- A recess that holds a phone-code scanner behind the front panel of an outdoor payment terminal, shaded and closed to rain.
- Datum: middle of the scanner's fixing pattern; x across, z up.
- Panel: 1.5 mm steel. Its opening is 131 wide and runs from z -58.4 to 52.6.
- Scanner: M3 fixings at x ±54, z ±22, nutted from behind; body 46 deep.
- Scanner's glass: 68 x 60 x 1.1, its middle at z 2.
- A 3 mm acrylic pane is cut to fit the recess and stuck in with 0.5 mm foam tape. It needs a flat frame all round.
- Room: other equipment starts 88 behind the panel's inner face; below z -37, a lock part starts 28 behind it.
- Load: a hand or phone pressed on the pane.
- Rain may blow in and must run out.
- 300 a year.

This is a five-sided tray, laser-cut from 1.5 mm DC01, folded, welded behind the panel and coated with it.

It is 21.5 mm deep, which clears the lock part. With tape and pane in place, the pane's face lies 18 mm behind the panel's front, in shade. The scanner behind it ends 67.5 mm from the panel's inner face, which leaves about 20 mm to the equipment.

The bottom wall slopes 15 degrees down toward the front, so water leaves through the opening. The other three walls are square to the back. The walls' corners close to 0.1 mm for welding. At the back, where two bends meet, each of the four corners is left open by about 2 mm. These holes must be filled with weld too, or rain runs through them into the terminal.

The back has a 71 x 63 mm hole, 1.5 mm larger all round than the scanner's glass. The steel left round it is the flat frame that the pane's tape seals on. Four 3 mm holes take pressed-in M3 studs, so the scanner is fitted and changed from behind without disturbing that seal.

The model, in build123d:

```python
"""Scanner well."""

from math import cos, radians, sin, tan
from build123d import *

T = 1.5  # sheet thickness
SEAM = 0.2
WELL_W, WELL_D, SILL = 131, 21.5, 15
SCANNER_WELL = (53, 164)
SCAN_RISE = 2
SCANNER_GLASS = (68, 60)
READER_STUDS = [(x, z) for x in (-54, 54) for z in (-22, 22)]  # M3
X = Vector(1, 0, 0)
Y = Vector(0, 1, 0)


def setback(t, angle):
    """How far a bend begins before its sharp corner."""
    return (2 * t if angle > 0 else t) * tan(radians(abs(angle) / 2))


def rim(corner, out, inward):
    """The plane of a sheet at a sharp corner: y runs out of the sheet, z into its thickness, x along the bend."""
    return Plane(corner, out.cross(inward), inward)


def rims(face, w, h):
    """The four rims of a w x h face, each with its length: top, bottom and the two sides."""
    ways = [(face.y_dir, h, w), (-face.y_dir, h, w), (face.x_dir, w, h), (-face.x_dir, w, h)]
    return [(rim(face.origin + out * across / 2, out, face.z_dir), along) for out, across, along in ways]


def facing(y=0, x=0, z=0):
    """A sketch plane that faces the front: its x is x, its y is z, and a negative amount goes backward."""
    return Plane((x, y, z), X, -Y)


def fold(edge, t, width, *legs):
    """Edge flanges in a row, from a rim that offers that width. A leg is (angle, length, width at its root, width at its tip),
    measured to the sharp corners; a width is centred, or is (from, to). A negative angle folds outward. Gives the legs' planes.
    A mitre stops just short of a bend, so that every bend has square ends."""
    span = lambda w: w if isinstance(w, tuple) else (-w / 2, w / 2)
    common = lambda a, b: (max(a[0], b[0]), min(a[1], b[1]))
    held, planes = span(width), []
    for (angle, length, root, tip), after in zip(legs, [*(leg[0] for leg in legs[1:]), 0]):
        near, far = setback(t, angle), length - setback(t, after)
        steps = [near, near + SEAM, far - (SEAM if after else 0), far]
        widths = [[a + (b - a) * s / length for a, b in zip(span(root), span(tip))] for s in steps]
        first, last = common(*widths[:2]), common(*widths[2:])
        x0, x1 = common(held, first)
        with BuildSketch(Plane(edge.from_local_coords((0, -near, 0)), edge.x_dir, -edge.y_dir)) as section:
            Polygon((x0, 0), (x1, 0), (x1, t), (x0, t), align=None)
        centre = edge.from_local_coords((0, -near, 2 * t if angle > 0 else -t))
        revolve(section.sketch, Axis(centre, edge.x_dir if angle > 0 else -edge.x_dir), abs(angle))
        face = Plane(edge.origin, edge.x_dir, edge.z_dir.rotate(Axis((0, 0, 0), edge.x_dir), angle))
        left, right = (list(dict.fromkeys(zip((a, a, b, b), steps))) for a, b in zip(first, last))
        with BuildSketch(face) as flat:
            Polygon(*right, *reversed(left), align=None)
        extrude(flat.sketch, t)
        edge, held = Plane(face.from_local_coords((0, length, 0)), face.x_dir, face.z_dir), last
        planes.append(face)
    return planes


def plate(face, t, w, h, r=0):
    """A flat base, centred on a plane."""
    with BuildSketch(face) as outline:
        RectangleRounded(w, h, r) if r else Rectangle(w, h)
    extrude(outline.sketch, t)


def holes(face, d, places, t):
    """Round holes through a sheet that lies on either side of the plane."""
    with BuildSketch(face) as pattern:
        with Locations(*places):
            Circle(d / 2)
    extrude(pattern.sketch, t, both=True, mode=Mode.SUBTRACT)


def windows(face, w, h, places, t, r=1):
    """Rectangular openings with rounded corners."""
    with BuildSketch(face) as pattern:
        with Locations(*places):
            RectangleRounded(w, h, r)
    extrude(pattern.sketch, t, both=True, mode=Mode.SUBTRACT)


SILL_L = (WELL_D - T * sin(radians(SILL))) / cos(radians(SILL))
SILL_DROP = SILL_L * sin(radians(SILL))


def well_floor(well):
    """Height of the middle of a well's floor, and its size over the sharp corners."""
    low, high = well[0] + SILL_DROP - T * cos(radians(SILL)), well[1] + T
    return (low + high) / 2, high - low


well = SCANNER_WELL
opening = SCANNER_GLASS
rise = SCAN_RISE

high, wide = well_floor(well)[1], WELL_W + 2 * T
low, flat, drop = setback(T, 90 - SILL) - high / 2, WELL_W - 2 * (T + SEAM), WELL_D * tan(radians(SILL))
top, sill, right, left = (edge for edge, _ in rims(facing(), wide, high))
with BuildPart() as tray:
    plate(facing(z=(low + high / 2 - 2 * T) / 2), T, wide - 4 * T, high / 2 - 2 * T - low)
    fold(top, T, flat, (90, WELL_D, WELL_W - SEAM, WELL_W - SEAM))
    fold(sill, T, flat, (90 - SILL, SILL_L, WELL_W - SEAM, WELL_W - SEAM))
    fold(right, T, high - 4 * T - 2 * SEAM, (90, WELL_D, high, (-high / 2, high / 2 + drop)))
    fold(left, T, high - 4 * T - 2 * SEAM, (90, WELL_D, high, (-high / 2 - drop, high / 2)))
    windows(facing(), opening[0] + 3, opening[1] + 3, [(0, rise)], T)
    holes(facing(), 3, READER_STUDS, T)

result = tray.part
```
